Joins an underwater crawler's drive shaft to the toothed disc that pulls its track. Positions run along the shaft from the disc's middle, outboard positive.

- Disc: acetal, 24 mm thick, 50 mm bore. Four steel sleeves go through it on a 39 mm radius. M8 screws enter from inboard and are tightened to 20 N m.
- Shaft: 24 mm seat with a shoulder of 30 mm at −25. An 8 × 7 × 45 key is sunk 4 mm and centred at +10. An M20 nut with a 37 mm washer clamps from +40.
- Bearing housing: a fixed shroud of 51 mm bore reaches from −26 to −13. Shaft seals lie behind it and must be kept from sand.
- Free radius beside the disc: 100 mm.
- Torque: 65 N m, peaks of 130 N m, both ways.
- Seawater; 24 a year.

The hub must pass 130 N m without loading the acetal by its screws. A flange 96 mm across and 10 mm thick has four M8 threads, and the screws draw the steel sleeves against it. At about 12 kN each, friction holds 4 × 12,000 × 0.15 × 0.039 = 281 N m. A 49.95 mm spigot centres the disc.

On the shaft, the key takes 130 / 0.012 = 10.8 kN on 3 × 37 mm, or 98 MPa. That suits stainless steel 316, which also stands seawater. The keyway is broached through the full length. The hub is 65 mm long, from the shoulder to the nut's washer.

The spigot runs on past the disc and 12 mm into the shroud, with a gap of 0.5 mm all round. Three grooves there, 1.6 mm wide and 2.5 mm deep, hold grease that keeps sand from the seals. All this is round work, turned from bar.

CAD program (build123d, mm):

```python
"""Drive hub."""

import math
from build123d import *

UP = (0, 0, 1)
LEFT = (1, 0, 0)
REAR = (0, 1, 0)
ON = (Align.CENTER, Align.CENTER, Align.MIN)
UNDER = (Align.CENTER, Align.CENTER, Align.MAX)
EDGE = 0.5
DISC_T, DISC_BORE = 24, 50
HUB_BOLT_R = 39
HUB_BOLTS = 4
HUB_FLANGE = (96, DISC_T / 2, DISC_T / 2 + 10)
HUB_START = -25
HUB_END = 40
HUB_SEAT = 24
DRIVE_HUB = [(DISC_BORE - 0.05, HUB_START, HUB_FLANGE[1]), HUB_FLANGE, (44, HUB_FLANGE[2], HUB_END)]
HUB_GROOVES = [(45, z, z + 1.6) for z in (-23, -19.5, -16)]
DRIVE_HUB_BORE = [(HUB_SEAT, HUB_START, HUB_END)]
HUB_KEY = (8, 7, 45)
HUB_KEY_SUNK = 4


def place(origin, out=UP, along=None):
    """A place whose Z points out and whose X runs along."""
    return Plane(origin=tuple(origin), x_dir=along or (REAR if abs(out[0]) > 0.9 else LEFT), z_dir=out).location


def circle_of(radius, count, start=0, centre=(0, 0)):
    angles = [math.radians(start + 360 * k / count) for k in range(count)]
    return [(centre[0] + radius * math.cos(a), centre[1] + radius * math.sin(a)) for a in angles]


def level(points, z):
    return [(x, y, z) for x, y in points]


def drill(points, d, depth, out=UP):
    """Holes into the piece being built, from a face that looks out."""
    with Locations(*[place(p, out) for p in points]):
        Cylinder(d / 2, depth, align=UNDER, mode=Mode.SUBTRACT)


def contour(steps, inside=False, edge=EDGE):
    """The line (radius, z) along steps (diameter, from, to), with every standing corner chamfered."""
    way, points = -1 if inside else 1, []
    for k, (d, start, end) in enumerate(steps):
        for z, other, along in ((start, k - 1, 1), (end, k + 1, -1)):
            drop = way * (d - steps[other][0]) / 2 if 0 <= other < len(steps) else 2 * edge
            c = min(edge, drop) if d else 0
            points += [(d / 2 - way * c, z), (d / 2, z + along * c)][::along] if c > 0 else [(d / 2, z)]
    return [p for k, p in enumerate(points) if not k or math.dist(p, points[k - 1]) > 1e-6]


def filled(outer, inner):
    """The bore's steps over the whole length, of diameter 0 where the piece is solid."""
    start, end = outer[0][1], outer[-1][2]
    if not inner:
        return [(0, start, end)]
    return [(0, start, inner[0][1])] * (inner[0][1] > start) + list(inner) + [(0, inner[-1][2], end)] * (inner[-1][2] < end)


def half_section(outer, inner=(), grooves=(), edge=EDGE):
    """The sketch that is revolved about Z for a round piece."""
    with BuildSketch(Plane.XZ) as sketch:
        Polygon(*contour(outer, edge=edge), *contour(filled(outer, inner), True, edge)[::-1], align=None)
        for d, start, end in grooves:
            with Locations((d / 2, start)):
                Rectangle(max(s[0] for s in outer), end - start, align=Align.MIN, mode=Mode.SUBTRACT)
    return sketch.sketch


HUB_HOLES = circle_of(HUB_BOLT_R, HUB_BOLTS, 45)
HUB_KEYWAY = HUB_SEAT / 2 + HUB_KEY[1] - HUB_KEY_SUNK + 0.3

with BuildPart() as part:
    revolve(half_section(DRIVE_HUB, DRIVE_HUB_BORE, HUB_GROOVES), Axis.Z)
    with Locations((HUB_KEYWAY / 2, 0, HUB_START)):
        Box(HUB_KEYWAY, HUB_KEY[0], HUB_END - HUB_START, align=ON, mode=Mode.SUBTRACT)
    drill(level(HUB_HOLES, HUB_FLANGE[2]), 8, HUB_FLANGE[2] - HUB_FLANGE[1])  # M8

result = part.part
```
